Job: hold cables where they leave the hollow turning axis of a robot, and hold the hose bundle on its gripper. One piece should serve both places; that makes 2,000 a year.

At the axis, count x from the axis and z from the seat. M8 threads stand at x = 104 and 134. Two P-clips with M6 screws hold upright bundles of 22 and 15 mm. The screws are 16 mm apart, side by side, at z = 52, on a face at x = 16 that looks toward the axis. A fixed ring reaches out to x = 87, with its top 4 mm below the seat plane.

On the gripper, M8 slot nuts sit in two slots 30 mm apart, and a 16 mm bundle is tied on with a cable tie.

Allow 60 N of weight and pull along the bundles. Dust and splash water.

The clips stand 88 mm from the nearest screw with a ring in between, so the bracket is an L whose foot bridges the ring. It is laser cut from 4 mm DC01, bent once, tumbled and zinc plated.

The strip is 32 mm wide. From the edge of the first screw head to the bundles is about 95 mm, so 60 N × 95 mm on a section modulus of 85 mm³ gives 67 MPa, which mild sheet takes.

The foot's two 9 mm holes are 30 mm apart. That suits the threads at the axis and also the two slots on the gripper, so no second piece is needed. The upright has two 6.6 mm holes at 52 mm height, 16 mm apart. They take the clip screws at the axis, or a cable tie threaded through both on the gripper. It ends 10 mm above them.

The part in OpenSCAD (millimetres):

```openscad
// Cable bracket, drawn on its side: x counts from the axis, y is the height above the seat (z in the brief), and z runs across the width of the strip.

$fn = 96;

SIDES = [1, -1];
CLEAR_6 = 6.6;
CLEAR_8 = 9;
BRACKET_X = [104, 134];

BRACKET_T = 4;
BRACKET_W = 32;
BRACKET_TIE = 52;  // two holes at this height take the screws of two clips, or a tie
BRACKET_PITCH = 16;
BRACKET_PATH = [[147, BRACKET_T / 2], [18, BRACKET_T / 2], [18, BRACKET_TIE + 10]];  // middle of the strip
BRACKET_BEND = 1.5 * BRACKET_T;  // radius at the middle of the strip

function arc(centre, r, from, to, steps = $fn / 4) =
    [for (i = [0 : steps])
        let (a = from + (to - from) * i / steps)
        centre + r * [cos(a), sin(a)]];

module strip_profile() {
    foot = BRACKET_PATH[0];
    top = BRACKET_PATH[2];
    centre = BRACKET_PATH[1] + [BRACKET_BEND, BRACKET_BEND];
    h = BRACKET_T / 2;

    polygon(concat(
        [foot + [0, -h], foot + [0, h]],
        arc(centre, BRACKET_BEND - h, 270, 180),
        [top + [h, 0], top + [-h, 0]],
        arc(centre, BRACKET_BEND + h, 180, 270)
    ));
}

difference() {
    linear_extrude(height = BRACKET_W)
        strip_profile();

    // holes in the seat
    for (x = BRACKET_X)
        translate([x, BRACKET_T / 2, BRACKET_W / 2])
            rotate([90, 0, 0])
                cylinder(d = CLEAR_8, h = 2 * BRACKET_T, center = true);

    // holes in the upright
    for (s = SIDES)
        translate([BRACKET_PATH[1][0], BRACKET_TIE, (BRACKET_W + s * BRACKET_PITCH) / 2])
            rotate([0, 90, 0])
                cylinder(d = CLEAR_6, h = 2 * BRACKET_T, center = true);
}
```
